In a robot's forearm, one piece must join a roll reducer to the arm tube and house the motor behind it. Along the forearm from the elbow axis, the reducer's case is 62 mm in diameter from 172 to 200 mm, fixed from the elbow's side by six M3 screws on a 55 mm circle, and only this piece may set the reducer's position; the motor stack behind it is 40 mm in diameter and 60 long, and is glued in, with cables leaving at its far end. The tube starts at 210 mm: an octagon, 52 × 58 mm outside and 46 × 52 inside, glued on and held by four countersunk M4 screws at 233 mm, 17 mm either side of the middle on the two faces that are 52 apart. The load is 5 kg held 710 mm beyond the reducer, plus 60 N m of twist at peak; 50 a year, outdoors.

Reducer and motor must share an axis, so I turn and bore both seats in one piece of 6061, then mill the octagonal spigot.

The reducer's seat is 62.04 mm, inside a 69 mm collar with a 3.5 mm wall. The M3 threads go 6.5 mm into the 10 mm of metal behind it. At peak each screw takes 60 / 0.0275 / 6 = 364 N of side force.

The motor's bore is 60.3 mm deep for a 60 mm stack. With that 0.3 mm to spare, the reducer always seats on the housing and never on the motor. A ring at the far end stops the stack and leaves a 36 mm opening for cables.

The spigot is 30 mm long and 0.15 mm a side smaller than the tube, as extrusions vary. Its screws lie beside the motor's bore: with 8.5 mm of thread their tapping holes would be 9.9 mm deep and stop only 0.06 mm short of it, so a drill would break through. I make them 8.4 mm deep, with 7 mm of thread and the rest for the lead of a bottoming tap: that leaves 1.06 mm of wall, and an M4 × 10 screw reaches only 6.85 mm in. Beyond the spigot the motor needs only a can, 44 mm outside with a 2 mm wall, which clears the tube.

The model, in CadQuery:

```python
"""Roll housing. z runs along the forearm from the elbow axis."""

import math
import cadquery as cq

BREAK, LEAD_IN = 0.5, 1  # chamfers
SLIP = 0.04
SPIGOT_PLAY = 0.15
RELIEF = 0.3
PITCH = {2.5: 0.45, 3: 0.5, 4: 0.7, 5: 0.8, 6: 1, 8: 1.25, 10: 1.5, 12: 1.75}
FORE_TUBE = (52, 58, 7)
TUBE_WALL = 3
SPIGOT = 30
ROLL_FACE = 170
ROLL_COLLAR_D = 69
ROLL_COLLAR_END = 210
SIZE_17 = {"d": 62, "length": 30, "pcd": 55, "screws": 6, "m": 3}
ROLL_MOTOR_D = 40
FOREARM_STACK = (30, 16, 14)
FOREARM_MOTOR_L = sum(FOREARM_STACK)
FOREARM_MOTOR_DEPTH = FOREARM_MOTOR_L + RELIEF
FORE_STATION, FORE_SCREWS = ROLL_COLLAR_END + SPIGOT - 7, 17


def octagon_points(section, inset=0):
    """Corners of an arm tube's section, inset by a wall."""
    x, y = section[0] / 2 - inset, section[1] / 2 - inset
    corner = section[2] - inset * (2 - math.sqrt(2))
    half = [(x, y - corner), (x - corner, y), (corner - x, y), (-x, y - corner)]
    return half + [(px, -py) for px, py in reversed(half)]


def tap(places, m, depth):
    """Blind tapped holes at the points of a workplane whose normal points into the work."""
    thread = places.circle(m / 2).extrude(depth)
    core = places.circle((m - PITCH[m]) / 2).extrude(depth + 2 * PITCH[m])
    return thread.union(core)


start, seat, end = ROLL_FACE + 2, ROLL_FACE + SIZE_17["length"], ROLL_COLLAR_END + SPIGOT
motor_end = seat + FOREARM_MOTOR_DEPTH
top = motor_end + 2
case_r = (SIZE_17["d"] + SLIP) / 2
collar_r = ROLL_COLLAR_D / 2
motor_r = (ROLL_MOTOR_D + SLIP) / 2
sleeve_r = ROLL_MOTOR_D / 2 + 2
lip_r = ROLL_MOTOR_D / 2 - 2

housing = (
    cq.Workplane("XZ")
    .polyline([
        (case_r + BREAK, start),
        (collar_r - LEAD_IN, start), (collar_r, start + LEAD_IN),
        (collar_r, end),
        (sleeve_r, end),
        (sleeve_r, top - LEAD_IN), (sleeve_r - LEAD_IN, top),
        (lip_r + BREAK, top), (lip_r, top - BREAK),
        (lip_r, motor_end),
        (motor_r, motor_end),
        (motor_r, seat + BREAK), (motor_r + BREAK, seat),
        (case_r, seat),
        (case_r, start + BREAK),
    ])
    .close()
    .revolve(360, (0, 0, 0), (0, 1, 0))
)

# spigot for the forearm tube
inset = TUBE_WALL + SPIGOT_PLAY
housing = housing.cut(
    cq.Workplane("XY", origin=(0, 0, ROLL_COLLAR_END))
    .circle(ROLL_COLLAR_D / 2 + 1)
    .polyline(octagon_points(FORE_TUBE, inset))
    .close()
    .extrude(end - ROLL_COLLAR_END)
)

# reducer screws
case_screws = cq.Workplane("XY", origin=(0, 0, seat)).polarArray(
    SIZE_17["pcd"] / 2, 180 / SIZE_17["screws"], 360, SIZE_17["screws"]
)
housing = housing.cut(tap(case_screws, SIZE_17["m"], 6.5))

# tube screws, on the front and back face
for side in (1, -1):
    face = cq.Plane(
        origin=(side * (FORE_TUBE[0] / 2 - inset), 0, FORE_STATION), xDir=(0, 1, 0), normal=(-side, 0, 0)
    )
    tube_screws = cq.Workplane(face).pushPoints([(FORE_SCREWS, 0), (-FORE_SCREWS, 0)])
    housing = housing.cut(tap(tube_screws, 4, 7))  # any deeper, and the drill nears the motor's bore

result = housing
```
